Plastic dispensing tips push onto a metal cone and can be blown off by the glue. This nut has to pull the tip on and keep it there.

Datum: the common axis and the top of the tip's flange when it is fully on. The flange is 7.8 mm across and 1.5 mm thick. Below it the tip is 6.6 mm across, tapers slightly, and ends 71 mm below the datum. The adapter has an M10 x 1 male thread from 2 to 12 mm above the datum; a collar above it starts at 15 mm.

Glue at 6 bar acts on the 4.4 mm bore of the tip. Tips are changed daily, by hand or with a 13 mm spanner, and the nut gets wiped with solvent. Make 300 a year.

The tip goes through the nut from above, and an inner shoulder lifts it by its flange. A 6.8 mm hole passes the 6.6 mm tip and leaves a 0.5 mm ledge under the flange all round. The glue's thrust is only 0.6 x 15 = 9 N, under 1 MPa on that ledge. Tightening presses far harder. 0.3 N m by hand pulls about 0.3 / (0.2 x 0.010) = 150 N, or 13 MPa on the ledge's 11.5 mm², and the tip's HDPE stands about 25 MPa. A spanner easily gives 1 N m, so 500 N and 44 MPa, which would crush the flange. So the nut is tightened by hand only, and the spanner just loosens it.

The M10 x 1 thread covers all of the adapter's thread, and the nut stops 1 mm short of the collar, so it always tightens on the tip first. A 9 mm recess between ledge and thread clears the flange.

Outside, a 13 mm hexagon takes the spanner, and the lower 7 mm is round at 12.6 mm. The nut is 22 mm long.

It is turned and tapped from brass bar, and the hexagon is milled. Brass runs well on a fine thread that is used daily. Nickel plating makes it easy to wipe.

The model, in CadQuery:

```python
"""Tip nut. Z points up, and the datum, the top of the tip's flange, is at z = -96."""

import math
import cadquery as cq

HEX, HEX_D = 13, 15.2  # across the nut's flats, and clear of its corners
TIP_NUT_OUT, TIP_NUT_IN = [(11.8, -104), (12.6, -103.6), (12.6, -97), (HEX_D, -97), (HEX_D, -82)], [(6.8, -104), (6.8, -97.5), (9, -97.5), (9, -95.5), (10, -95.5), (10, -82)]


def turned(outside, inside):
    """Revolves outlines of (diameter, height) about Z."""
    corners = [(d / 2, z) for d, z in outside + inside[::-1]]
    return cq.Workplane("XZ").polyline(corners).close().revolve(360, (0, 0), (0, 1))


def hexagon(flats, ends):
    return cq.Workplane("XY", origin=(0, 0, ends[0])).polygon(6, 2 * flats / math.sqrt(3)).extrude(ends[1] - ends[0])


def hexagon_piece(outside, inside):
    return turned(outside, inside).intersect(hexagon(HEX, (outside[0][1], outside[-1][1])))


def make_tip_nut():
    """Draws the tip's flange onto the cone, and holds it against the glue's pressure."""
    return hexagon_piece(TIP_NUT_OUT, TIP_NUT_IN)


result = make_tip_nut()
```
